Each climbing arm of our robot has two side plates with a belt running round them. Near the tip, a block must hold the plates 68 mm apart and give the belt tensioner something to push from.

Take x from the arm's root axis toward the tip, y across the arm's height and z from the middle between the plates. Each plate has 5.5 mm holes at x 330, y ±18 and at x 337, y 0. The tip wheel's axle slides in slots. It carries a 17 mm collar at each side, covering z 17 to 34 and the same on the other side. The collars' rear faces move from x 370 to 395, and must be pushed there and held. The wheel's teeth come back as far as x 346. The belt leaves y ±34 free, and a window in the plates ends at x 314.

With both runs of the belt tight, it pulls the axle back with up to 1,480 N. Mud gets in everywhere. Four a year.

The block is a spacer and a nut in one, so a piece of flat 6061-T6 bar does it: 22 x 50 x 68, sawn a little long, milled square to length at both ends, drilled and tapped. The 68 mm length sets the gap between the plates. Centred at x 333, its front face is at 344, 2 mm short of the wheel's teeth in their rearmost place.

Two M5 threads run right through along x, at z ±20, so that each jack screw meets a collar squarely. They share 1,480 N, 740 each, and 22 mm of thread carries that easily. Two screws also let the technician set the axle square.

Each end has three M5 threads for the plates. They stop 8 mm deep, because the one at y 0 points at a jack screw: 3.5 mm of metal remains between them. A 25 mm hole through the middle takes out weight and leaves 5 mm beside each jack thread.

The part in CadQuery (millimetres):

```python
"""Tip block. The origin is the block's middle, which lies at x 333 on the arm."""

import cadquery as cq

SIDES = {-1: "right", 1: "left"}


def both(size, middle=0):
    return middle - size, middle + size


FLIPPER_GAP = 68
TIP_BLOCK_SCREWS = [(-3, -18), (-3, 18), (4, 0)]
JACK_Z = both(20)

half = FLIPPER_GAP / 2
tip = (
    cq.Workplane("XY")
    .box(22, 50, FLIPPER_GAP)
    .faces(">X")
    .workplane(origin=(0, 0, 0))
    .hole(25)
    .faces(">X")
    .workplane(origin=(0, 0, 0))
    .pushPoints([(0, z) for z in JACK_Z])
    .hole(5)
)
for side in SIDES:
    screws = (
        cq.Workplane("XY", origin=(0, 0, side * half))
        .pushPoints(TIP_BLOCK_SCREWS)
        .circle(5 / 2)
        .extrude(-side * 8)
    )
    tip = tip.cut(screws)

result = tip
```
